A 96-channel pipetting head picks up its tips by pulling the whole tip box upward against its nozzles. We need the base that the box stands on. Origin: centre of its place, on the deck's surface.

- Box foot 127.76 x 85.48 mm, put down by a gripper; play across its width 0.5 mm at most.
- Two hook walls stand on the base at x ±64.1 to ±75.9, y ±62. They locate the box's ends and take M4 screws from below at (±70, ±30).
- Through these walls comes the lifting force, 970 N in all, while the tips press the box down.
- The base should bend less than 0.2 mm, so that all tips seat alike.
- It is located by 5 mm pins in two 5.2 mm deck holes at (±52, 0), and lifts off and returns each time.
- Neighbours leave x ±78 and y ±80; their tops, 66 to 76 mm above the deck, leave only x ±76.4 for the base to be put in from above.
- 200 a year; ethanol wiping.

Bending decides this plate. If the box spreads 970 N evenly between hook walls 140 mm apart, an 8 mm plate, 124 mm wide, bends 0.095 mm (5 × 970 × 140³ / (384 × 69,000 × 5,291)). At 4 mm it would be eight times as much, 0.76 mm, and the middle tips would seat badly. Stress is only about 13 MPa.

The plate is 152 x 124 mm, so it carries the hook walls over their full length. They already hold the box's ends. I add just two bars along its long sides, 100 mm long, 3.5 mm thick and 6 mm high, with 85.9 mm between them. Their top edges have a 1 mm chamfer to lead the box in.

Two holes, 4.98 mm, grip the locating pins. Four countersinks underneath keep the screw heads off the deck.

Plate and bars are milled in one piece from 6061-T6 aluminium, from both sides, then anodised.

CAD program (FreeCAD, mm):

```python
"""Tip carrier, drawn about the centre of its place. Heights count from the bench: the deck's surface lies at z = 115."""

import FreeCAD as App
import Part
from FreeCAD import Vector

SIDES = (-1, 1)
PRESS = 0.02
DECK_TOP = 115
PIN_PITCH = 52
NEST_W = 85.9
NEST_CLIP = 6
NEST_RIM = 3.5
NEST_LEAD_IN = 1
CARRIER_HALF, CARRIER_T, CARRIER_BAR = (76, 62), 8, 50  # holds the tip box
ROD_AT = (70, 47)
CLEARANCE = {2.9: 3.4, 3: 3.4, 3.5: 4, 4: 4.5, 4.2: 4.8, 5: 5.5, 6: 6.6}
CARRIER_TOP = DECK_TOP + CARRIER_T
PIN_D = 5
HOOK_SCREW_D = 4


def corners(x, y, at=(0, 0)):
    return [(at[0] + i * x, at[1] + k * y) for k in SIDES for i in SIDES]


def carrier_bar(side):
    inner = NEST_W / 2
    outer = inner + NEST_RIM
    top = CARRIER_TOP + NEST_CLIP
    section = [
        (inner, CARRIER_TOP),
        (outer, CARRIER_TOP),
        (outer, top),
        (inner + NEST_LEAD_IN, top),  # leads the box in
        (inner, top - NEST_LEAD_IN),
    ]
    points = [Vector(-CARRIER_BAR, side * y, z) for y, z in section]
    face = Part.Face(Part.makePolygon(points + points[:1]))
    return face.extrude(Vector(2 * CARRIER_BAR, 0, 0))


def sunk_hole(x, y, d, depth):
    """A countersunk hole with its head at the deck's surface, running up."""
    r = CLEARANCE[d] / 2
    at = Vector(x, y, DECK_TOP)
    head = Part.makeCone(1.12 * d, r, 1.12 * d - r, at)
    return head.fuse(Part.makeCylinder(r, depth, at))


def carrier_body():
    base = Part.makeBox(2 * CARRIER_HALF[0], 2 * CARRIER_HALF[1], CARRIER_T,
                        Vector(-CARRIER_HALF[0], -CARRIER_HALF[1], DECK_TOP))
    base = base.makeFillet(2, [e for e in base.Edges if e.BoundBox.ZLength > CARRIER_T / 2])
    base = base.multiFuse([carrier_bar(side) for side in SIDES]).removeSplitter()

    # the pins stay in the deck while the clamp lifts it
    holes = [Part.makeCylinder((PIN_D - PRESS) / 2, CARRIER_T, Vector(side * PIN_PITCH, 0, DECK_TOP)) for side in SIDES]
    holes += [sunk_hole(x, y, HOOK_SCREW_D, CARRIER_T) for x, y in corners(ROD_AT[0], 30)]
    for hole in holes:
        base = base.cut(hole)
    return base


result = carrier_body()
Part.show(result)
```
